A mortar gun has an open, four-walled hopper on top of a horizontal steel barrel of 38 mm diameter. This part is one of its two long walls. Heights are taken from the barrel's axis.

- The inner face starts on the barrel's flank, at axis height and 19 mm from the axis. It leans outward at 36.4° from upright.
- The rim is 110 mm up.
- The two end walls meet it along its sloping edges. Over their outer faces they stand 118 mm apart at axis height and 206 mm apart at the rim.
- The end walls' rims must not collide with this one's at the corners.
- Up to 45 N of wet mortar lies in the hopper, and a user may lift the full gun, 60 N, by the middle of this rim.
- Bare or gloved hands and trowels touch the rim.
- It has to join permanently to the barrel and the end walls.
- 8,000 a year, two for each gun.

A flat wall with straight edges suits sheet that is laser cut and folded on a brake, with no press tool to pay for. DC01 steel, 0.8 mm thick, folds tightly and welds to the barrel.

The outline is a trapezium, 118 mm wide at the foot and about 135 mm up the slope. A bare edge of 0.8 mm would cut hands and flex more when the gun is lifted by it, so the top is hemmed inward by 7 mm. The hem stands open by one sheet thickness, which gives an inside radius of 0.4 mm, half the thickness, that the steel folds without cracking.

At both top corners the outline is cut back 2 mm, and the hem tapers with the wall, so that the hems of neighbouring walls clear each other. The foot stays a plain straight edge: it lies along the barrel's flank, where it can be tacked from outside.

The part in CadQuery (millimetres):

```python
"""Hopper side, drawn lying down: its outer face is on XY, the middle of its foot at the origin, Y runs up the slope and Z into the hopper.
On the gun it leans outward, with the inner edge of its foot at the height of the barrel's axis."""

from math import atan2, cos, tan
import cadquery as cq

BARREL_D = 38
MOUTH_L = 206
MOUTH_W = 200
FOOT_L = 118
DEPTH = 110
SHEET, HEM_L, HEM_INSET = 0.8, 7, 2
HEM_R = SHEET / 2  # the hems stand open by one thickness
SIDE_LEAN = atan2((MOUTH_W - BARREL_D) / 2, DEPTH)
END_LEAN = atan2((MOUTH_L - FOOT_L) / 2, DEPTH)
FOLD_Z = DEPTH - 2 * SHEET  # where the hems begin to turn
SIDE = (FOOT_L / 2, cos(SIDE_LEAN) * tan(END_LEAN), FOLD_Z / cos(SIDE_LEAN))


def wall_corners(foot, flare, slope):
    """Half a wall's outline from the foot up, and half its hem. The corner is cut back so that two hems clear each other."""
    fold = foot + flare * slope - HEM_INSET
    return [(foot, 0), (foot + flare * (slope - HEM_INSET), slope - HEM_INSET), (fold, slope)], [(fold, slope), (fold - flare * HEM_L, slope - HEM_L)]


def both_sides(half):
    return half + [(-x, y) for x, y in reversed(half)]


size = SIDE

wall, hem = wall_corners(*size)
fold, slope = hem[0]
panel = cq.Workplane("XY").polyline(both_sides(wall)).close().extrude(SHEET)
hem_flap = (
    cq.Workplane("XY")
    .workplane(offset=SHEET + 2 * HEM_R)
    .polyline(both_sides(hem[::-1]))
    .close()
    .extrude(SHEET)
)
hem_bend = (
    cq.Workplane("YZ", origin=(0, slope, SHEET + HEM_R))
    .moveTo(0, -HEM_R - SHEET)
    .threePointArc((HEM_R + SHEET, 0), (0, HEM_R + SHEET))
    .lineTo(0, HEM_R)
    .threePointArc((HEM_R, 0), (0, -HEM_R))
    .close()
    .extrude(fold, both=True)
)

result = panel.union(hem_bend).union(hem_flap)
```
